- One of two equal idlers in a row that swings a camera head.
- Datum: the pocket's floor, on a fixed 4 mm steel pin that stands 5 mm out of it.
- A cover lies 5.5 mm above the floor.
- All gears have module 0.7, 20 degrees, with teeth from 1 to 5 mm above the floor. The two idlers' pins are 21 mm apart.
- Outer neighbours are stainless: a 48-tooth gear, 27.3 mm from the first idler, and a 20-tooth pinion, 17.5 mm from the second.
- A clutch limits the 48-tooth gear to 1.1 N m. It turns at 30 degrees/s, both ways.
- The space is sealed. The idler runs on the pin itself, without a separate bearing.
- 300 a year.

The pin spacings give 30 teeth: 27.3 − 16.8 = 10.5 mm pitch radius. Phosphor bronze lets the idler run straight on its steel pin, and it doesn't gall on the stainless neighbours. The two idlers do run bronze on bronze, which the slow, occasional motion allows.

The clutch limits the tooth force to 1.1 N m / 16.8 mm = 65 N. The root then sees about 65 MPa over the 4 mm width. The pin carries both meshes, 130 N on 4 × 5 mm, or 6.5 MPa.

An 8 mm hub stands 1 mm below the teeth and 0.3 mm above them. It holds the teeth in plane, rubs on a small ring only, and leaves 0.2 mm of play under the cover. It also lengthens the 4.03 mm bore to 5.3 mm. The blank is turned, then hobbed.

CAD program (CadQuery, mm):

```python
"""Swing idler. z = 0 is the teeth's lower face, 1 mm above the pocket's floor, and +z points to the cover.
CHEEK_FLOOR (the pocket's floor), SWING_GEAR_Z (the teeth) and FORK_TOP (the cover) are heights over the camera head's middle."""

from math import acos, cos, pi, radians, sin, tan
import cadquery as cq

FORK_TOP = 41
CHEEK_FLOOR = 35.5
SWING_MODULE = 0.7
SWING_IDLER_TEETH = 30
SWING_GEAR_Z = 36.5
SWING_GEAR_W = 4


def involute(module, teeth, radius):
    """Half the angle of a tooth at that radius, less backlash."""
    pitch, angle = module * teeth / 2, radians(20)
    roll = acos(min(pitch * cos(angle) / radius, 1))
    return (pi * module / 2 - backlash(module)) / (2 * pitch) + tan(angle) - angle - tan(roll) + roll


def backlash(module):
    return round(0.08 * module, 2)


def toothed(blank, module, teeth, start, width):
    """Cuts involute teeth in a blank; one tooth stands on +x."""
    pitch = module * teeth / 2
    root, tip = pitch - 1.25 * module, pitch + 1.1 * module
    base = max(pitch * cos(radians(20)), root + 0.1 * module)
    gap = lambda r: pi / teeth - involute(module, teeth, r)
    flank = [(r * cos(gap(r)), r * sin(gap(r))) for r in (root, base, pitch, tip)]
    other = [(u, -v) for u, v in flank]
    space = (
        cq.Workplane("XY", origin=(0, 0, start))
        .moveTo(*flank[1])
        .lineTo(*flank[0])
        .lineTo(*other[0])
        .lineTo(*other[1])
        .threePointArc(other[2], other[3])
        .lineTo(tip + module, 0)
        .lineTo(*flank[3])
        .threePointArc(flank[2], flank[1])
        .close()
        .extrude(width)
        .val()
    )
    spaces = cq.Workplane("XY").polarArray(0, 180 / teeth, 360, teeth).eachpoint(lambda loc: space.moved(loc))
    return blank.cut(spaces)


blank = cq.Workplane("XY").circle(SWING_MODULE * (SWING_IDLER_TEETH + 2) / 2).extrude(SWING_GEAR_W).edges("%CIRCLE").chamfer(0.3)
gear = toothed(blank, SWING_MODULE, SWING_IDLER_TEETH, 0, SWING_GEAR_W)
hub = (
    cq.Workplane("XY", origin=(0, 0, CHEEK_FLOOR - SWING_GEAR_Z))
    .circle(8 / 2)
    .extrude(FORK_TOP - 0.2 - CHEEK_FLOOR)
)

result = gear.union(hub).faces(">Z").workplane(origin=(0, 0, 0)).hole(4.03)
```
